A wooden rotor blade pulls outward with 26 kN and is held in a metal fork by two 12 mm shoulder bolts, 32 mm apart along the blade, which come out whenever the blades are removed for transport. The blade's root is 48 mm wide and 24 mm thick, with an 8 mm steel bar glued into the middle of its thickness to carry the pull. Something must line each bolt hole, 160 a year, so that the load passes from bar to bolt without crushing the wood.

Each bolt takes half the pull, 13 kN. A steel bush hands it over: the bar bears on the bush's outside, and the bush spreads it along the bolt.

With 16 mm outside, the bearing pressure in the 8 mm bar is 13,000 / (16 x 8) = about 100 MPa. It also leaves 16 mm of root on either side of the hole and 16 mm between the two holes. A larger bush would lower the pressure but weaken the bar.

The length is 24 mm, the full thickness of the root, so the fork's cheeks meet steel and not just wood. The outside is 0.04 mm under size, for a film of glue. I turn it from 42CrMo4, bore it to 12 mm and part it off. The steel bore stands up to bolts going in and out, and the small chamfers help them start.

The part in FreeCAD (millimetres):

```python
"""Root bush."""

import FreeCAD as App
import Part
from FreeCAD import Vector

ROOT_T = 24
ROTOR_BOLT_D = 12
ROOT_BUSH_D = 16
PLAY = 0.04  # slip and running fits; it comes off the shaft


def sleeve(bore, outside, length, edge=0.5):
    """A turned sleeve with its square corners chamfered."""
    body = Part.makeCylinder(outside / 2, length)
    tube = body.cut(Part.makeCylinder(bore / 2, length + 2, Vector(0, 0, -1)))
    rims = [e for e in tube.Edges if isinstance(e.Curve, Part.Circle)]
    return tube.makeChamfer(edge, rims)


def make_root_bush():
    return sleeve(ROTOR_BOLT_D, ROOT_BUSH_D - PLAY, ROOT_T)


result = make_root_bush()
Part.show(result)
```
